This ring holds the lower cap on a seismometer's pressure case and seats the floating capsule, which has only 19 kg of lift to spare, on its seabed base. Heights count from the rim of the base's round housing, 360 mm outside and 344 inside, on which the ring lands from a crane, up to 8 mm off centre; guide faces stand at 170.4 mm radius at 0° and 180°. A key 8 mm thick, from 172 to 196 mm radius at 90°, rises past the ring. The cap has a 280 x 17 mm flange above a 254 mm body, and a 6 mm dowel at 134 mm radius, 90°, clocks it. Three M12 tie rods at 160 mm radius (30°, 150°, 270°) pull up with as much as 4.1 kN each. Latch pads press down at 160 mm radius, 0° and 180°, 35 mm up, with up to 1 kN. Six guard feet with 15 mm M12 studs hang at 150 mm radius. Six rings a year, for sea water.

Lift is scarce, so the ring is 6061-T6: in steel it would weigh nearly 10 kg more in water, half of what there is to spare. It is turned from a rolled ring, then drilled, slotted and painted.

An 8 mm lip carries the cap's flange in a 280.6 mm seat, and a 2 mm chamfer on the lip clears the flange's root. Below the landing face a 340 mm pilot, 12 mm deep, centres the capsule with 0.4 mm to the guide faces; its 8 mm chamfer catches a landing that far off centre.

The key's slot is 32 mm wide, 12 mm clear on each side, so it only picks the right way round. The landing sets its width: the key stands 110 mm above the rim and meets the ring before the pilot reaches the housing, so with a 16 mm slot, 4 mm clear on each side, a ring 8 mm off centre towards 0° or 180° would be 4 mm too far aside and land on the key. Of the 12 mm, 8 are for the landing and 4 for a capsule that hangs slightly turned. The rods' threads run right through ring and pilot. The feet get 18 mm threads from below, and the dowel a reamed hole. The upper outer edge is bevelled 8 mm wide at 30°, so a rising capsule pushes an opening latch outward.

CAD program (OpenSCAD, mm):

```openscad
// Lower ring.

$fn = 96;

HOUSING_D = 360;
KEY_ANGLE = 90;
KEY_SLOT = 32;  // 12 clear on each side of the key: 8 for a landing off centre, 4 for a capsule that hangs slightly turned
KEY_SLOT_R = 174;
DOWEL_R = 134;
DOWEL_D = 6;
RING_H = 35;
RING_LIP = 8;
RING_BORE = 256;
RING_SEAT = 280.6;
RING_MOUTH = 288;
RING_MOUTH_H = 10;
LIP_CHAMFER = 2;  // clears the cap's fillet
PILOT_D = 340;
PILOT_H = 12;
PILOT_LEAD = 8;
RING_BEVEL = 8;
RING_BEVEL_ANGLE = 30;  // throws an opening latch outward
FOOT_R = 150;
FOOT_STUD = 15;
FOOT_ANGLES = [55, 125, 205, 260, 280, 335];  // clear of the latches, the tie rods and two openings in the housing's wall, at 240 and 300 degrees
ROD_R = 160;
ROD_ANGLES = [30, 150, 270];
PITCH = 1.75;  // M12
CHAMFER = 1;
eps = 0.01;

// The tap drill of a metric thread.
function core(d, pitch = PITCH) = round((d - pitch) * 10 + 0.01) / 10;

function core_depth(depth, pitch = PITCH) = depth + 3 * pitch;

// Places on a circle, each with its x axis pointing outward.
module around(radius, angles, z = 0) {
    for (angle = angles)
        rotate([0, 0, angle])
            translate([radius, 0, z])
                children();
}

module through_hole(d) {
    translate([0, 0, -PILOT_H - eps])
        cylinder(d = d, h = PILOT_H + RING_H + 2 * eps);
}

// A clamp ring; its lip, from z = 0 up, bears on the cap's flange.
module ring_blank() {
    rim = HOUSING_D / 2;
    drop = RING_BEVEL * tan(RING_BEVEL_ANGLE);
    bore = RING_BORE / 2;
    seat = RING_SEAT / 2;
    mouth = RING_MOUTH / 2;
    pilot = PILOT_D / 2;  // finds the housing from 8 aside, and centres the capsule in it

    rotate_extrude($fn = 360)
        polygon([
            [bore, -PILOT_H],
            [pilot - PILOT_LEAD, -PILOT_H],
            [pilot, -PILOT_H + PILOT_LEAD],
            [pilot, 0],
            [rim - CHAMFER, 0],
            [rim, CHAMFER],
            [rim, RING_H - drop],
            [rim - RING_BEVEL, RING_H],
            [mouth, RING_H],
            [mouth, RING_H - RING_MOUTH_H],
            [seat + CHAMFER, RING_H - RING_MOUTH_H],
            [seat, RING_H - RING_MOUTH_H - CHAMFER],
            [seat, RING_LIP],
            [bore + LIP_CHAMFER, RING_LIP],
            [bore, RING_LIP - LIP_CHAMFER]
        ]);
}

module key_slot() {
    hull()
        for (x = [0, 2 * KEY_SLOT])
            around(KEY_SLOT_R + x, [KEY_ANGLE])
                through_hole(KEY_SLOT);
}

module foot_hole() {
    translate([0, 0, -eps]) {
        cylinder(r = 6, h = FOOT_STUD + 3 + eps);  // M12
        cylinder(d = core(12), h = core_depth(FOOT_STUD + 3) + eps);  // drilled three pitches deeper
    }
}

difference() {
    ring_blank();
    key_slot();
    around(ROD_R, ROD_ANGLES)
        through_hole(12);  // M12
    around(DOWEL_R, [KEY_ANGLE])
        through_hole(DOWEL_D);
    around(FOOT_R, FOOT_ANGLES, -PILOT_H)
        foot_hole();
}
```
